Two small rollers carry the rear of a toy robot. Each needs an axle that goes in from the side of the plastic base. All distances run inward from a flat seat, 3.6 mm across, in the base's side wall.
- From 0 to 6.2 mm: a hole of 1.97 mm diameter in ABS.
- From 6.2 to 11.2 mm: an open gap with the roller, which has a 2.2 mm bore and turns freely.
- From 11.2 to 14.5 mm: a blind hole, again 1.97 mm.
- A push from above puts 23 N on each roller for ten seconds.
- The axle goes in with a hand press, stops by itself at the right depth, and stays in for the toy's life.
- Quantity: 200,000 a year.

A headed pin does this in one piece. I cold-head it from steel wire, which suits 200,000 a year and wastes no metal.

The shank is 2 mm: 0.03 mm over the holes, so it grips, and 0.2 mm under the roller's bore, so the roller turns. Under 23 N across the 5 mm gap it bends with at most 23 x 5/4 = 29 N mm, or 29/0.785 = 37 MPa, which is little for steel.

It is 14 mm long. That puts 2.8 mm into the blind hole and leaves 0.5 mm free at the bottom, so the head always reaches its seat first. The head is 3.2 mm across and 0.7 mm thick, and stops the press stroke. The last 0.4 mm narrows to 1.5 mm, to find the second hole after crossing the gap.

CAD program (FreeCAD, mm):

```python
"""Roller pin."""

import FreeCAD as App
import Part
from FreeCAD import Vector

SHAFT_D = 2
PIN_HEAD_D, PIN_HEAD = 3.2, 0.7
ROLLER_PIN_LENGTH = 14


def pin_profile():
    """Wire of the shank's diameter, pointed for pressing in; the head lies below z = 0."""
    r, head = SHAFT_D / 2, PIN_HEAD_D / 2
    return [(0, -PIN_HEAD), (head - 0.2, -PIN_HEAD), (head, 0.2 - PIN_HEAD), (head, 0), (r, 0), (r, ROLLER_PIN_LENGTH - 0.4), (r - 0.25, ROLLER_PIN_LENGTH), (0, ROLLER_PIN_LENGTH)]


profile = [Vector(x, 0, z) for x, z in pin_profile()]

face = Part.Face(Part.makePolygon(profile + profile[:1]))
pin = face.revolve(Vector(0, 0, 0), Vector(0, 0, 1), 360)

result = pin
Part.show(result)
```
